A shut-off valve needs a stem to turn its disc and carry it against the water. All heights are from the pipe's axis.

The disc's hub ends at ±26. It has a 14 mm bore down to +2, an 11 mm square hole with corners cleared to 13.9 mm down to -15, then a 10 mm bore. Bushes of 14 mm bore (+34 to +49) and 10 mm bore (-34 to -49) support the stem; the hole ends at -53. An O-ring, 13.5 x 2.5 mm, seals it at 122 to 125.2. Above lies a 1 mm shim, then a DIN 471 14 x 1 circlip under a fixed washer at 127.35. The actuator's 11 mm square socket spans 134 to 153.

The stem goes in, and comes out, from above. Fitters must see from the top how the disc lies. The disc presses with 3.7 kN, and the drive stalls at 35 Nm. Wet service; 3,000 a year.

Everything enters from above, so the diameters step down: 13.96 mm, then a square within 13.6 mm, then 9.96 mm. The stem is 200 mm long and turned from 420 stainless bar, hardened and ground on its journals.

The foot is the weakest place in bending. Half the disc's load, 1.83 kN, acts 14.25 mm from the middle of the engaged bush. Over 97 mm³ that is about 270 MPa, which hardened 420 carries. In the 10.92 mm squares, 35 Nm gives about 130 MPa of shear.

The circlip groove, 13.4 x 1.1 mm, sits just above the shim, so that the clip meets the fixed washer if pressure lifts the stem.

The top end has an M5 hole to draw the stem by, and a groove 1.6 mm wide that lies as the disc does. Chamfers lead the foot into its bush and the top into the socket.

The part in OpenSCAD (millimetres):

```openscad
/* Stem. */

$fn = 96;
eps = 0.01;

TOP = 136;
SPIGOT_H = 3;
POCKET_FLOOR = 125.2;
SHIM_T = 1;
BUSH_L = 15;
BUSH_FROM = 34;
BUSH_TO = BUSH_FROM + BUSH_L;
// RUN comes off each shaft, SLIP off each square
STEM_D = 14;
FOOT_D = 10;
SQUARE = 11;
RUN = 0.04;
SLIP = 0.08;
DRIVE_D = 13.6;
DRIVE_TOP = 2;
DRIVE_END = -15;
STEM_ENDS = [1 - BUSH_TO, TOP + 16];
STEM_SQUARE_Z = TOP - SPIGOT_H;
FOOT_TOP = DRIVE_END + 1;
STEM_CLIP = [13.4, POCKET_FLOOR + SHIM_T, 1.1];  // grooves: diameter, lower flank, width; DIN 471 14 x 1
// a groove that lies as the disc does, and an M5 hole to draw the stem by
MARK_W = 1.6;
MARK_H = 1;
PULL_SINK = 6;
M5_HOLE = [5, 4.2, 8, 9.5];  // thread, core, thread depth, depth
TAP_SINK = 0.3;

// The room that a 118 degree drill leaves, from z = 0 downward.
module drilled(d, depth) {
    rotate_extrude()
        polygon([[0, eps], [0, -depth - 0.3 * d], [d / 2, -depth], [d / 2, eps]]);
}

// The 45 degree chamfer of a hole that runs from z = 0 downward.
module mouth(d, size) {
    translate([0, 0, -size - 0.1])
        cylinder(h = size + 0.1 + eps, r1 = d / 2 - 0.1, r2 = d / 2 + size + eps);
}

module tapped(thread, core, thread_depth, depth) {
    drilled(core, depth);
    translate([0, 0, -thread_depth])
        cylinder(h = thread_depth + eps, d = thread);
    mouth(thread, TAP_SINK);
}

module tube(inside, outside, length, z = 0) {
    translate([0, 0, z])
        linear_extrude(length)
            difference() {
                circle(d = outside);
                circle(d = inside);
            }
}

module groove(d, z, width) {
    tube(d, d + 10, width, z);
}

// What the cutter takes off a shaft to leave a square.
module flats(across, z, length) {
    translate([0, 0, z])
        linear_extrude(length)
            difference() {
                square(2 * across, center = true);
                square(across, center = true);
            }
}

module stem() {
    low = STEM_ENDS[0];
    high = STEM_ENDS[1];
    foot = (FOOT_D - RUN) / 2;
    drive = DRIVE_D / 2;
    shaft = (STEM_D - RUN) / 2;

    difference() {
        rotate_extrude()
            polygon([
                [0, low], [foot - 0.8, low], [foot, low + 1.5], [foot, FOOT_TOP],
                [drive - 0.5, FOOT_TOP], [drive, FOOT_TOP + 0.5],
                [drive, DRIVE_TOP + 0.5], [shaft, DRIVE_TOP + 1.5],
                [shaft, high - 1], [shaft - 1, high], [0, high]
            ]);

        groove(STEM_CLIP[0], STEM_CLIP[1], STEM_CLIP[2]);
        flats(SQUARE - SLIP, low - eps, DRIVE_TOP + 0.5 - low + eps);
        flats(SQUARE - SLIP, STEM_SQUARE_Z, high - STEM_SQUARE_Z + eps);

        translate([0, 0, high]) {
            tapped(M5_HOLE[0], M5_HOLE[1], M5_HOLE[2], M5_HOLE[3]);
            translate([0, 0, -PULL_SINK / 2])
                cylinder(h = PULL_SINK / 2 + eps, r1 = 0, r2 = PULL_SINK / 2 + eps);
            translate([-STEM_D / 2, -MARK_W / 2, -MARK_H])
                cube([STEM_D, MARK_W, MARK_H + eps]);
        }
    }
}

stem();
```
